- Needed: 200,000 a year of the thumb's lever for a nail clipper, which also carries the lower cutting edge.
- Datum: pivot axis; x to the tail along the handle, z up, y along the pivot. Width: y ±7.25 mm.
- A pivot with a 4.52 mm seat is pressed in from −y; its head is 6.6 × 1.4 mm and must not stand proud.
- The mating lever's knuckle fills y > 0, reaching 6.4 mm ahead of the axis and 4.6 mm below and in front. The swing is 18°. Open, the knuckle's back stops the handle at x 4.7 in the handle's own axes.
- Shut, the handle rises 3.5° from level. In level axes the mating edge is then at x −13.5, z −0.8, concave, 25 mm radius. In the handle's own axes, a central post stops it at x 8.2 to 10.6, z 3.5.
- A leaf spring bears up at x 28, z 3.5. Its tail, with a 9 mm neck, rests on a 1.8 mm cross pin at x 32.8, z 1.1, loaded by 26 N.
- A 0.5 mm wood panel, about 52 × 11 mm, lies flush on top.
- 100 N at x = 65; bathroom damp.

Moulded 420 stainless suits a piece with a knuckle, a jaw, lugs and a blind pocket. It is hardened to 52 HRC, and the edge and joint are ground afterwards.

The handle is 2.6 mm thick, and 2.05 mm remains under the 0.55 mm pocket: 100 × 52/(14.5 × 2.05²/6) = 510 MPa. The knuckle keeps to y < 0, so the handle's root hangs on half the width. A gusset under it and 0.8 mm radii in the lap's corners ease the stress there. The 510 MPa is for the full width, at x 13. At x 10 the gusset makes a 4.6 mm strip 2.75 mm thick, and this strip alone would see 100 × 55/(4.6 × 2.75²/6) = 950 MPa. The hardened steel yields at about 1,200 MPa, so the root holds, with less to spare than the rest of the handle.

The jaw is 1.5 mm thick behind the blade. Its edge passes 0.15 mm in front of the mating one and crosses it by 0.05 mm, so the two cut without striking.

Two lugs, 9.5 mm apart inside, hold the cross pin and guide the spring's neck. They have 1° of draft and are drilled in line after moulding. One hole is countersunk for staking the pin. A 6.8 mm counterbore sinks the pivot's head.

The model, in FreeCAD:

```python
"""Upper lever. Upper handle, near knuckle and lower jaw, with the handle level. Stock 0 gives the finished piece; more leaves metal for grinding."""

from math import cos, radians, sin, sqrt, tan

import FreeCAD as App
import Part
from FreeCAD import Vector

WIDTH = 14.5
SIDE = WIDTH / 2
FRONT, BACK = -16, 70  # the side profiles run past nose and tail
OPEN = 21.5  # slope of the upper handle
STROKE = 18  # degrees from open to shut
RISE = OPEN - STROKE
DRAFT = 1
SOFT_R = 0.3  # softened edges and small roots
CORNER_R = 0.8  # where a lap's step meets the flank
REACH, EDGE_Z, EDGE_R = 13.5, -0.8, 25
EDGE_OFFSET, EDGE_CROSS = 0.15, 0.05  # the upper edge passes behind the lower one and clears its bevel by 0.08
RELIEF, NOSE, BEVEL = 5, 29, 42  # ground face, nose and ground inner face, from upright
LAND, BLADE_H = 1.9, 4
WHEEL_X = -REACH - EDGE_R  # centre of the concave edges
THROAT_X, THROAT_R = -6.4, 1.8
LAP_GAP = 0.3  # room for two moulded faces
LAP_R = 0.8  # in the lap's corners, where jaws and handles leave their knuckles
PAD_R = 4.5  # ground thrust pads on the lap faces
PLAY = 0.03  # between the pads
LAP_FRONT, LAP_REAR = -7.5, 12
RIB_TOP, RIB_REAR, RIB_R = -1.4, -2.2, 5.1  # the lower jaw's back wraps under the other knuckle
STOP_X = 4.7  # the upper handle's front face, which lands on the far knuckle as the open stop
BORE, BORE_CHAMFER = 4.5, 0.25
RECESS_D = 6.8
RECESS_DEPTH = 1.8
JAW_SLOPE = 6.5  # between the jaw's floor and the handle
JAW_UNDER, JAW_FLOOR = -5.4, -3.9
CHEEK_X, CHEEK_R, BROW_R, ROOT_R = 6.2, 3.5, 4.1, 1.6
GRIP_UNDER, GRIP_EDGE, GRIP_TOP = 3.5, 5.2, 6.1
GUSSET_Y, GUSSET_W, GUSSET_H, GUSSET_END = -6.2, 4.6, 0.9, 22  # under the handle's root
LUG_R, LUG_OUT = 2, 6
GRIP = [(FRONT, -SIDE), (30, SIDE), (66.6, -SIDE, 1.6), (61.2, 0), (54, SIDE, 4), (FRONT, SIDE)]
CROWN = [(FRONT, -6.3), (30, 5.5), (60.4, -3.6, 1.1), (57.5, 0.3), (52.9, 4.4, 3), (FRONT, 6.3)]
POCKET = [(4.8, -5.7, 1.2), (30, 5.2), (59.8, -3.3, 0.9), (57.2, 0.2), (52.8, 4.1, 2.7), (13.1, 5.6, 2.5)]
POCKET_R = 0.2
INLAY_T, GLUE = 0.5, 0.05  # a veneer, so that the handle keeps its strength
LEAF_T, LEAF_R = 0.3, 3
ARCH_X = 28  # where it bears under the handle
PIN_AT = 4.4
TAIL_SLOPE = -15
NECK_W = 9
NECK_PLAY = 0.25
LUG_IN = NECK_W / 2 + NECK_PLAY
STACK = WIDTH - 2 * RECESS_DEPTH
PIN_SINK_D = 2.4
PIN_HOLE = 1.9
PIN_D = 1.8

X_AXIS, Y_AXIS, Z_AXIS = Vector(1, 0, 0), Vector(0, 1, 0), Vector(0, 0, 1)


def slope(angle):
    return tan(radians(angle))


def polar(length, angle):
    return Vector(length * cos(radians(angle)), length * sin(radians(angle)))


def on_line(x, point, angle):
    """The point at x on the line through point at that angle."""
    return x, point.y + (x - point.x) * slope(angle)


ARCH = Vector(ARCH_X, GRIP_UNDER - LEAF_T - LEAF_R)
PIN = ARCH + polar(LEAF_R - PIN_D / 2, 90 + TAIL_SLOPE) + polar(PIN_AT, TAIL_SLOPE)
UPPER_EDGE = Vector(-REACH, EDGE_Z)
LOWER_EDGE = UPPER_EDGE + Vector(-EDGE_OFFSET, EDGE_CROSS)
WHEEL = Vector(WHEEL_X, 0, 0)


def tilted(face, angle=0):
    """A face moved from the XY to the XZ plane, with its x axis turned down by an angle."""
    return face.rotated(Vector(), X_AXIS, 90).rotated(Vector(), Y_AXIS, angle)


def nearest(side, point):
    """The point nearest to another on the whole line or circle of a side."""
    if len(side) == 2:
        along = (side[1] - side[0]).normalize()
        return side[0] + along * along.dot(point - side[0])
    circle = Part.Circle(*side)
    return circle.Center + (point - circle.Center).normalize() * circle.Radius


def corner_arc(before, after, radius):
    """The arc that touches two sides near their common corner, as [start, middle, end]."""
    corner = after[0]
    inward = (before[-2] - corner).normalize() + (after[1] - corner).normalize()
    centre = corner + inward.normalize() * radius
    for _ in range(10):  # Newton steps until both sides are a radius away
        a = centre - nearest(before, centre)
        b = centre - nearest(after, centre)
        miss_a = (radius - a.Length) * a.Length
        miss_b = (radius - b.Length) * b.Length
        centre = centre + (b.cross(Z_AXIS) * miss_a - a.cross(Z_AXIS) * miss_b) / a.dot(b.cross(Z_AXIS))
    start, end = nearest(before, centre), nearest(after, centre)
    middle = centre + (start + end - centre * 2).normalize() * radius
    return [start, middle, end]


def rounded(sides, corners=()):
    """A face with those corners rounded that are given as (x, y, radius).

    Its sides are lines [start, end] and arcs [start, middle, end].
    """
    for x, y, radius in (c for c in corners if len(c) == 3):
        i = min(range(len(sides)), key=lambda n: (sides[n][0] - Vector(x, y)).Length)
        arc = corner_arc(sides[i - 1], sides[i], radius)
        sides[i - 1][-1], sides[i][0] = arc[0], arc[-1]
        sides = sides[:i] + [arc] + sides[i:]
    curves = [Part.LineSegment(*s) if len(s) == 2 else Part.Arc(*s) for s in sides]
    return Part.Face(Part.Wire([c.toShape() for c in curves]))


def profile(*corners):
    """A polygon of (x, y) or, rounded, (x, y, radius)."""
    points = [Vector(*c[:2]) for c in corners]
    return rounded([[a, b] for a, b in zip(points, points[1:] + points[:1])], corners)


def outline(points):
    """A handle-shaped outline with a slanted, bowed tail."""
    near, bow, tip, tail, corner, far = (Vector(*p[:2]) for p in points)
    return rounded(
        [
            [near, tip] if near.y == tip.y else [near, Vector(bow.x, -bow.y), tip],
            [tip, tail, corner],
            [corner, far] if corner.y == far.y else [corner, bow, far],
            [far, near],
        ],
        points,
    )


def step_corner(x, way):
    """What is rounded off where a step at x meets the far flank (way 1) or the near one (-1)."""
    block = Part.makeBox(
        2 * CORNER_R, 2 * CORNER_R, GRIP_TOP, Vector(x - CORNER_R, way * SIDE - CORNER_R, GRIP_UNDER)
    )
    centre = Vector(x + way * CORNER_R, way * (SIDE - CORNER_R), GRIP_UNDER)
    return block.cut(Part.makeCylinder(CORNER_R, GRIP_TOP, centre))


def blade_section(edge, way, stock):
    """The wedge from a cutting edge up (way 1) or down (-1) to its jaw. Stock on the bevel runs out along the land."""
    x, z, root = edge.x, edge.y, edge.y + way * BLADE_H
    run_out = [(x + stock / cos(radians(BEVEL)), z), (x + LAND * slope(BEVEL), z + way * LAND)] if stock else [(x, z)]
    return profile(*run_out, (x + BLADE_H * slope(BEVEL), root), (FRONT, root), (FRONT, z))


def nose_section(edge, way, stock):
    """The hollow in front of a blade. Stock leaves the edge blunt for hardening."""
    blunt = 2 * stock
    land = LAND - blunt / (slope(NOSE) - slope(RELIEF))
    x, z = edge.x - blunt, edge.y
    crease = (x + land * slope(RELIEF), z + way * land)
    end = (crease[0] + BLADE_H * 1.5 * slope(NOSE), crease[1] + way * BLADE_H * 1.5)
    return profile((x, z), crease, end, (WHEEL_X, end[1]), (WHEEL_X, z))


def turned(section):
    """A section swept around the wheel's axis, well past both flanks, and tilted to the shut position."""
    start = tilted(section).rotated(WHEEL, Z_AXIS, -45)
    return start.revolve(WHEEL, Z_AXIS, 90).rotated(Vector(), Y_AXIS, RISE)


def countersunk(point, diameter, sink_diameter):
    """A hole from point towards the far flank, with a 90 degree countersink."""
    hole = Part.makeCylinder(diameter / 2, WIDTH, point, Y_AXIS)
    return hole.fuse(Part.makeCone(sink_diameter / 2, 0, sink_diameter / 2, point, Y_AXIS))


def upper_lap():
    """The room in the upper lever's far half for the other knuckle."""
    top = Vector(-sqrt(RIB_R**2 - RIB_TOP**2), RIB_TOP)
    rear = Vector(RIB_REAR, -sqrt(RIB_R**2 - RIB_REAR**2))
    middle = (top + rear).normalize() * RIB_R
    points = [
        rear,
        Vector(RIB_REAR, -WIDTH),
        Vector(LAP_REAR, -WIDTH),
        Vector(LAP_REAR, GRIP_UNDER),
        Vector(STOP_X, GRIP_UNDER),
        Vector(STOP_X, WIDTH),
        Vector(LAP_FRONT, WIDTH),
        Vector(LAP_FRONT, RIB_TOP),
        top,
    ]
    sides = [[top, middle, rear]] + [[a, b] for a, b in zip(points, points[1:])]
    corners = [(p.x, p.y, SOFT_R) for p in (top, rear, Vector(STOP_X, GRIP_UNDER))]
    section = tilted(rounded(sides, corners)).translated(Vector(0, -LAP_GAP / 2, 0))
    room = section.extrude(Vector(0, WIDTH, 0))
    return room.makeFillet(LAP_R, [e for e in room.Edges if e.CenterOfMass.y < 0])


stock = 0

under, top = polar(GRIP_UNDER, 90 + JAW_SLOPE), polar(GRIP_TOP, 90 + JAW_SLOPE)

rim = outline(GRIP).translated(Vector(0, 0, GRIP_EDGE))
crown = outline(CROWN).translated(Vector(0, 0, GRIP_TOP))
grip = Part.makeLoft([rim.OuterWire, crown.OuterWire], True, True).fuse(rim.extrude(Vector(0, 0, -WIDTH)))
# a single flat front, still ahead of the nose
grip = grip.common(Part.makeBox(BACK - FRONT, 2 * WIDTH, 2 * WIDTH, Vector(FRONT + 1, -WIDTH, -WIDTH)))
grip = grip.makeFillet(SOFT_R, [e for e in grip.Edges if abs(e.CenterOfMass.z - GRIP_EDGE) < 0.01])

start, end = PIN + polar(LUG_R, 180 + DRAFT), PIN + polar(LUG_R, -DRAFT)
flare = (GRIP_UNDER - start.y) * slope(DRAFT)
taper = 3 * LUG_R * slope(DRAFT)
lug_side = Part.Face(
    Part.makePolygon(
        [
            Vector(0, LUG_IN, GRIP_UNDER),
            Vector(0, LUG_IN + taper, GRIP_UNDER - 3 * LUG_R),
            Vector(0, LUG_OUT - taper, GRIP_UNDER - 3 * LUG_R),
            Vector(0, LUG_OUT, GRIP_UNDER),
            Vector(0, LUG_IN, GRIP_UNDER),
        ]
    )
).extrude(Vector(BACK, 0, 0))
lug_sides = lug_side.fuse(lug_side.mirror(Vector(), Y_AXIS))
rear_root, front_root = Vector(end.x + flare, GRIP_UNDER), Vector(start.x - flare, GRIP_UNDER)
lug_section = rounded(
    [
        [start, Vector(PIN.x, PIN.y - LUG_R), end],
        [end, rear_root],
        [rear_root, front_root],
        [front_root, start],
    ]
)
lugs = tilted(lug_section).translated(Vector(0, -SIDE, 0)).extrude(Vector(0, WIDTH, 0)).common(lug_sides)
if not stock:  # drilled after moulding
    lugs = lugs.cut(countersunk(Vector(PIN.x, -LUG_OUT, PIN.y), PIN_HOLE, PIN_SINK_D))

pocket = outline(POCKET).translated(Vector(0, 0, GRIP_TOP - INLAY_T - GLUE))
pocket = pocket.extrude(Vector(0, 0, 2 * (INLAY_T + GLUE)))
pocket = pocket.makeFillet(POCKET_R, [e for e in pocket.Edges if e.CenterOfMass.z < GRIP_TOP - INLAY_T])

jaw_side = profile(
    (FRONT, JAW_UNDER),
    (CHEEK_X, JAW_UNDER, CHEEK_R),
    (*on_line(CHEEK_X, under, JAW_SLOPE), ROOT_R),
    on_line(BACK, under, JAW_SLOPE),
    on_line(BACK, top, JAW_SLOPE),
    (*on_line(THROAT_X, top, JAW_SLOPE), BROW_R),
    (THROAT_X, JAW_FLOOR, THROAT_R),
    (FRONT, JAW_FLOOR),
)
jaw = tilted(jaw_side, JAW_SLOPE).translated(Vector(0, -SIDE - 1, 0)).extrude(Vector(0, WIDTH + 2, 0))
blade = turned(blade_section(LOWER_EDGE, -1, stock))
nose = turned(nose_section(LOWER_EDGE, -1, stock))
lever = jaw.fuse(blade).cut(nose).common(grip).fuse(lugs)
lug_roots = [
    e
    for e in lever.Edges
    if abs(e.CenterOfMass.x - PIN.x) < 2 * LUG_R
    and abs(e.CenterOfMass.y) < LUG_OUT + 0.1
    and abs(e.CenterOfMass.z - GRIP_UNDER) < 0.1
]
lever = lever.makeFillet(SOFT_R, lug_roots)

root = on_line(CHEEK_X, under, JAW_SLOPE)[1] - GUSSET_H
gusset_side = profile(
    (0, 0), (CHEEK_X, 0), (CHEEK_X, root, LAP_R), on_line(GUSSET_END, under, JAW_SLOPE), (0, GRIP_EDGE)
)
gusset = tilted(gusset_side, JAW_SLOPE).translated(Vector(0, GUSSET_Y, 0)).extrude(Vector(0, GUSSET_W, 0))
pad = Part.makeCylinder(PAD_R, LAP_GAP + stock, Vector(0, stock - PLAY / 2, 0), Vector(0, -1, 0))
recess = Part.makeCylinder(RECESS_D / 2, RECESS_DEPTH, Vector(0, -SIDE, 0), Y_AXIS)
bore = countersunk(Vector(0, -STACK / 2, 0), BORE - 2 * stock, BORE + 2 * BORE_CHAMFER)

lever = lever.cut(upper_lap()).cut(step_corner(STOP_X, 1))
lever = lever.fuse(gusset).fuse(pad)
lever = lever.cut(pocket).cut(recess).cut(bore)

result = lever.removeSplitter()
Part.show(result)
```
